This fan is the only drive of a 75 g solar car. It blows air to the rear and turns clockwise as seen from behind. Datum: on the motor's axis, in the face of its can; distances run to the rear.

1. Shaft: 2 mm, plain, ending at 10.5. The motor's 6 mm nose ends at 1.5.
2. The motor gives 0.53 mN·m working. Aim for at least 20 mN of thrust near 2,600 rpm.
3. The deck's rear edge is at 1.5, between 26 and 28.5 below the axis.
4. The rear wheels come within 43.7 to each side; their tops are 20 below the axis. The floor is 50 below, and the height limit 50 above.
5. A fingertip may press the hub toward the motor with 15 N.
6. The shaft's end must be covered. Children touch the blades, and push the fan on by hand with 50 N at most.
7. 100,000 a year; the mould has no side slides; up to 60 °C.

At so little power a large, slow fan gives the most thrust, so the diameter takes most of the room between the floor and the height limit: 78.5 mm, with 10.7 mm to spare above and below. The four broad, curved blades are pitched at 17 to 18°. Thrust is estimated at 27 mN and must be tested.

PP is light and its thin blades bend when touched. They taper from about 1.2 mm at the root to 0.8 at the tip. Seen along the shaft they don't overlap, so the mould parts along their edges and opens straight.

The domed hub is 20 mm across and hollow, with a 1.2 mm wall. A 4 mm boss inside takes the shaft, tied to the wall by a rib under each blade. The shaft goes 6 mm deep and bottoms on a step, so a push on the dome doesn't rely on the grip. Three crush ribs in the bore hold it, at an estimated 35 N.

The blades pass 3.4 mm behind the deck.

The model, in CadQuery:

```python
"""Propeller. The dome points along +z, the way the air is blown; seen from the dome it turns clockwise.
z = 0 is the hub's open rim, 5.5 behind the face of the motor's can."""

from math import cos, radians, sin, tan
import cadquery as cq

DRAFT = 1
LEAD_IN = 0.3
BORE_D, GRIP_D, GRIP_RIBS = 2.1, 1.9, 3
GRIP_W, GRIP_L = 0.3, 3  # crush ribs in the bore: about 35 N to press on or pull off
SHAFT_OUT = 10.5
BARB_L = 1.3
CLIP_Y = 44.8  # back of the clip that holds the motor; this and the other two Y sizes run to the rear from the car's middle
MOTOR_Y = CLIP_Y - BARB_L  # face of the motor's can
BLADES = 4
SPINNER_D, SPINNER_L, SPINNER_DOME, SPINNER_WAIST = 20, 7, 3.8, 3.5
SPINNER_WALL, SOCKET_D, SOCKET_DEPTH, SOCKET_CORE_D = 1.2, 4, 6, 1.4
STAY_T, STAY_Z = 1, 4  # a rib in the hub under each blade
PROPELLER_Y = 49
SOCKET_FLOOR = MOTOR_Y + SHAFT_OUT - PROPELLER_Y
BLADE_OUTLINE = [(7, -5.5), (14.5, -8.7), (21.5, -14.5), (28, -18.3), (35, -12), (39.2, -0.5), (37, 10.5), (30, 15), (22, 14.3), (14, 10.7), (7, 5.3)]
BLADE_STATIONS = [(5, 3.2, 18, 1.2), (42, 1.7, 17, 0.8)]  # radius, height of the middle, pitch angle, thickness
BLADE_CAMBER_R, BLADE_ARC = 50, 26  # radius of a section, and its reach each way in degrees


def slope(length, angle=DRAFT):
    return length * tan(radians(angle))


def bore_flutes(rib_w):
    """The flutes between the crush ribs of a bore."""
    return (
        cq.Sketch()
        .circle(BORE_D / 2)
        .parray(BORE_D / 2, 0, 360, GRIP_RIBS)
        .rect(BORE_D, rib_w, mode="s")
        .reset()
    )


def bore_profile(floor, mouth):
    """Half section of a blind bore through a rib, from its floor: the rib, its ramp, the plain length that guides the shaft, the lead-in."""
    return [(GRIP_D / 2, floor), (GRIP_D / 2, floor - GRIP_L), (BORE_D / 2, floor - GRIP_L - LEAD_IN), (BORE_D / 2, mouth + LEAD_IN), (BORE_D / 2 + LEAD_IN, mouth)]


def camber_line(height, pitch):
    """Leading edge, middle and trailing edge of a blade section: (across, along the axis)."""
    across, along = -BLADE_CAMBER_R * sin(radians(pitch)), height + BLADE_CAMBER_R * cos(radians(pitch))
    return [(across + BLADE_CAMBER_R * sin(radians(a)), along - BLADE_CAMBER_R * cos(radians(a))) for a in (pitch - BLADE_ARC, pitch, pitch + BLADE_ARC)]


def spinner_profile(wall):
    """Half section of the hub, or of the room in it. The outside has its draft both ways from the waist."""
    r = SPINNER_D / 2 - wall
    rim, shoulder = (r if wall else r - slope(SPINNER_WAIST), 0), (r - slope(SPINNER_L - (0 if wall else SPINNER_WAIST)), SPINNER_L)
    return (
        cq.Workplane("XZ")
        .polyline([(0, 0), rim, *([] if wall else [(r, SPINNER_WAIST)]), shoulder])
        .ellipseArc(shoulder[0], SPINNER_DOME - wall, 0, 90)
        .close()
    )


sections = []
for radius, height, pitch, thickness in BLADE_STATIONS:
    front = camber_line(height - thickness / 2, pitch)
    back = camber_line(height + thickness / 2, pitch)
    sections.append(
        cq.Workplane("YZ", origin=(radius, 0, 0))
        .moveTo(*front[0])
        .threePointArc(front[1], front[2])
        .lineTo(*back[2])
        .threePointArc(back[1], back[0])
        .close()
        .val()
    )
outline = cq.Workplane("XY").spline(BLADE_OUTLINE).close().extrude(SPINNER_D, both=True)
blade = cq.Workplane(obj=cq.Solid.makeLoft(sections, True)).intersect(outline)

mouth = SOCKET_FLOOR - SOCKET_DEPTH
root = SPINNER_L + SPINNER_DOME - SPINNER_WALL / 2
roof = root - SPINNER_WALL

stays = (
    cq.Workplane("XY", origin=(0, 0, STAY_Z))
    .polarArray(SOCKET_CORE_D + SPINNER_D / 4, 0, 360, BLADES)
    .rect(SPINNER_D / 2, STAY_T)
    .extrude(SPINNER_L, taper=-DRAFT / 2)
)
hollow = spinner_profile(SPINNER_WALL).revolve(360, (0, 0), (0, 1)).cut(stays)

propeller = spinner_profile(0).revolve(360, (0, 0), (0, 1))
for i in range(BLADES):
    propeller = propeller.union(blade.rotate((0, 0, 0), (0, 0, 1), i * 360 / BLADES))
propeller = propeller.cut(hollow)

# Socket for the motor's shaft, which bottoms on its step
socket = (
    cq.Workplane("XZ")
    .polyline([
        (SOCKET_D / 2, mouth), (SOCKET_D / 2 + slope(root - mouth), root), (0, root), (0, roof),
        (SOCKET_CORE_D / 2 - slope(roof - SOCKET_FLOOR), roof), (SOCKET_CORE_D / 2, SOCKET_FLOOR), *bore_profile(SOCKET_FLOOR, mouth),
    ])
    .close()
    .revolve(360, (0, 0), (0, 1))
)
flutes = (
    cq.Workplane("XY", origin=(0, 0, SOCKET_FLOOR))
    .placeSketch(bore_flutes(GRIP_W))
    .extrude(-GRIP_L - LEAD_IN)
)

result = propeller.union(socket).cut(flutes)
```
